One sheet of the iron core that carries a servo motor's magnets. The core is 50 mm long and turns at up to 5000 rpm.

1. Shaft: seat 16.02 mm across, ground over a knurl; the core is pressed on and passes 3.8 N m at peak.
2. Magnets: ten arcs at 36° pitch, each 7 mm wide with parallel sides and an inner radius of 12.85 mm, bonded on with 0.05 mm of adhesive. They need to be held at even spacing while the adhesive cures. The gap between neighbours is 0.98 mm at the inner corners and widens outward.
3. The sheet closes the magnetic path between neighbouring magnets.
4. Sheets must form one solid core before pressing.
5. Three million sheets a year.

At three million a year the sheet comes from a progressive die, in 0.5 mm M400-50A coated with bonding varnish. Stacked and baked, a hundred sheets become one solid 50 mm core.

The rim is 25.6 mm across, which leaves the 0.05 mm of adhesive under each magnet. Between rim and bore there is 4.8 mm of iron to carry flux from one magnet to the next.

Ten tabs, 0.9 mm wide and 0.7 mm high, stand midway between the magnets. The gap there is 0.98 mm, so each magnet has about 0.04 mm of play to its tab and needs no separate spacing jig. The tabs' corners are rounded to 0.25 mm.

The bore is 16.00 mm, a 0.02 mm press on the shaft. Bore and outline are cut at successive stations of the same die, and its pilots locate the strip at each, so the magnets run true to the shaft.

CAD program (FreeCAD, mm):

```python
"""Rotor lamination."""

import FreeCAD as App
import Part
from FreeCAD import Vector

CORE_SEAT_D = 16
POLES = 10
SHEET_T = 0.5
STATOR_BORE = 32
AIR_GAP = 0.5
WRAP_T = 0.15
MAGNET_T = 2.5
TAB_W = 0.9
TAB_H = 0.7
BOND_LINE = 0.05  # epoxy under the magnets
ROTOR_R = STATOR_BORE / 2 - AIR_GAP
MAGNET_R = ROTOR_R - WRAP_T
CORE_R = MAGNET_R - MAGNET_T - BOND_LINE


def rotor_section():
    """Ten tabs keep the magnets apart."""
    origin, axis = Vector(0, 0, 0), Vector(0, 0, 1)
    start = 180 / POLES

    # The seam of the core lies under the first tab
    core = Part.makeCylinder(CORE_R, SHEET_T).rotated(origin, axis, start)

    tab = Part.makeBox(2 * TAB_H, TAB_W, SHEET_T,
                       Vector(CORE_R - TAB_H, -TAB_W / 2, 0))
    corners = [e for e in tab.Edges if e.BoundBox.ZLength > SHEET_T / 2]
    tab = tab.makeFillet(SHEET_T / 2, corners)
    tabs = [tab.rotated(origin, axis, start + i * 360 / POLES)
            for i in range(POLES)]

    section = core.multiFuse(tabs).removeSplitter()
    return section.cut(Part.makeCylinder(CORE_SEAT_D / 2, SHEET_T))


result = rotor_section()
Part.show(result)
```
